- Job: carry a nipple on which one end of an upright glass tube is pushed, and lead helium between this nipple and a line behind the wall.
- Datum: the wall's front face, and the plane on which the nipple's shoulder rests.
- The tube's axis is 54 mm in front of the wall. The nipple has a stub 9.94 mm across and 8 mm long, and a 20 mm shoulder; it is bonded in.
- The line ends in an M5 fitting that comes through a 12 mm hole in the wall, 13 mm from the shoulder plane.
- Helium at up to 0.12 MPa acts on the tube's 17 mm bore and pushes the nipple away along its axis.
- The same piece must serve above and below the tube.
- 300 a year are needed.

Gas pushes with 227 mm² × 0.12 MPa = 27 N at 54 mm from the wall, which is 1.5 N m. A solid bar, 36 wide and 20 high, sees 0.6 MPa from that, so its section follows from the ports and screws. I mill it from 6061 and anodise it.

The nipple's socket is 10 mm across and 8.5 mm deep, half a millimetre deeper than the stub, so that the shoulder seats first. From its floor a 4 mm hole goes down to meet the gas passage. That passage is drilled 53 mm from the rear at 4.2 mm, which is also the core size of the M5 thread at its mouth, so one drill does both.

Two blind M4 threads in the rear face, 24 mm apart, take screws from behind the wall. At 10 mm from the bar's edge they share about 150 N. The bar is symmetrical left to right, and turns over for the upper end.

CAD program (CadQuery, mm):

```python
"""Reduction holder."""

import cadquery as cq

PITCH = {4: 0.7, 5: 0.8}  # ISO metric threads

REDUCTION_Y = -54
HOLDER_H = 20
STUB_D = 10
STUB_L = 8
PORT_Z = -13


def sink(plane, *profile):
    """A hole of (diameter, depth) corners, its mouth at the origin, sunk along -y of the plane."""
    points = [(0, 0)] + [(d / 2, -deep) for d, deep in profile]
    return cq.Workplane(plane).polyline(points).close().revolve(360, (0, 0, 0), (0, 1, 0))


half = 18
reach = REDUCTION_Y

bar = (
    cq.Workplane("XY", origin=(0, reach - 12, -HOLDER_H))
    .box(2 * half, 12 - reach, HOLDER_H, centered=(True, False, False))
    .edges("|Z")
    .fillet(2)
)

# Stub socket and the passage below it
stub_deep = STUB_L + 0.5
drill_deep = 2.5 - PORT_Z
mouth = sink(
    "XZ",
    (STUB_D, 0),
    (STUB_D, stub_deep),
    (4, stub_deep),
    (4, drill_deep),
    (0, drill_deep + 0.3 * 4),
)
bar = bar.cut(mouth.translate((0, reach, 0)))

# An M5 gas port and the passage behind it
core = 5 - PITCH[5]
passage = -reach - 1
port = sink("XY", (5, 0), (5, 5), (core, 5), (core, passage), (0, passage + 0.3 * core))
bar = bar.cut(port.translate((0, 0, PORT_Z)))

# A blind thread is drilled three pitches deeper.
core = 4 - PITCH[4]
deep = 7 + 3 * PITCH[4]
screw = sink("XY", (4, 0), (4, 7), (core, 7), (core, deep), (0, deep + 0.3 * core))
for x in (-12, 12):
    bar = bar.cut(screw.translate((x, 0, -HOLDER_H / 2)))

result = bar
```
